Background: a spraying drone stands on two pairs of splayed legs. This part ties the two legs of a pair together, and the pump's tray and a radar are clamped to it.

- At its height the legs' axes are 436 mm apart.
- A split nylon tee on each leg grips it: a round bed of 20 mm diameter, which ends at a shoulder 17.9 mm from the leg's axis.
- In each tee two pegs, 4.1 mm in diameter, face each other 31 mm from the leg's axis.
- A hard landing tries to spread the legs and pulls the part with about 500 N.
- Clamps for tray and radar fit anywhere on a 20 mm round.
- It is hosed down, and sprayed with fertiliser.
- Volume: 6,000 a year.

The job is mostly tension, and 500 N is little: a 20 × 1.5 mm tube keeps about 75 mm² beside its holes, so it sees 7 MPa. The diameter comes from the tees. The wall is there so that tees and clamps can't dent it, not for the pull.

Sawn to 400 mm, it ends 18 mm from each leg's axis, just short of the shoulder.

Friction in the tees might slip in a hard landing, so pegs take over. Each end has a 4.2 mm hole right through, 13 mm from the end. Two pegs bear on 1.5 mm of wall each: 500 / (2 × 4.1 × 1.5) = 41 MPa, which 6061-T6 carries easily. Both holes lie in one plane, so the tees line up. Anodising protects it from fertiliser. Sawing and drilling need no special tool.

The model, in CadQuery:

```python
"""Crossbar."""

import math
import cadquery as cq

FRAME_FOOT = 522
GEAR_D, GEAR_WALL = 20, 1.5
LEG_X = 114
SPLAY = 21.5
BAR_Z, BAR_SETBACK = 258, 18
BAR_DOWN = (FRAME_FOOT - BAR_Z) / math.cos(math.radians(SPLAY))
BAR_L = 2 * (LEG_X + BAR_DOWN * math.sin(math.radians(SPLAY)) - BAR_SETBACK)
BAR_PEG, BAR_PEG_HOLE = 31, 4.2

BAR_HOLES = [(z, BAR_PEG_HOLE) for z in (BAR_PEG - BAR_SETBACK, BAR_L + BAR_SETBACK - BAR_PEG)]
d = GEAR_D
wall = GEAR_WALL
length = BAR_L
cross_holes = BAR_HOLES

tube = cq.Workplane("XY").circle(d / 2).circle(d / 2 - wall).extrude(length)
for z, size in cross_holes:
    tube = tube.cut(cq.Workplane("XZ").center(0, z).circle(size / 2).extrude(d, both=True))

result = tube
```
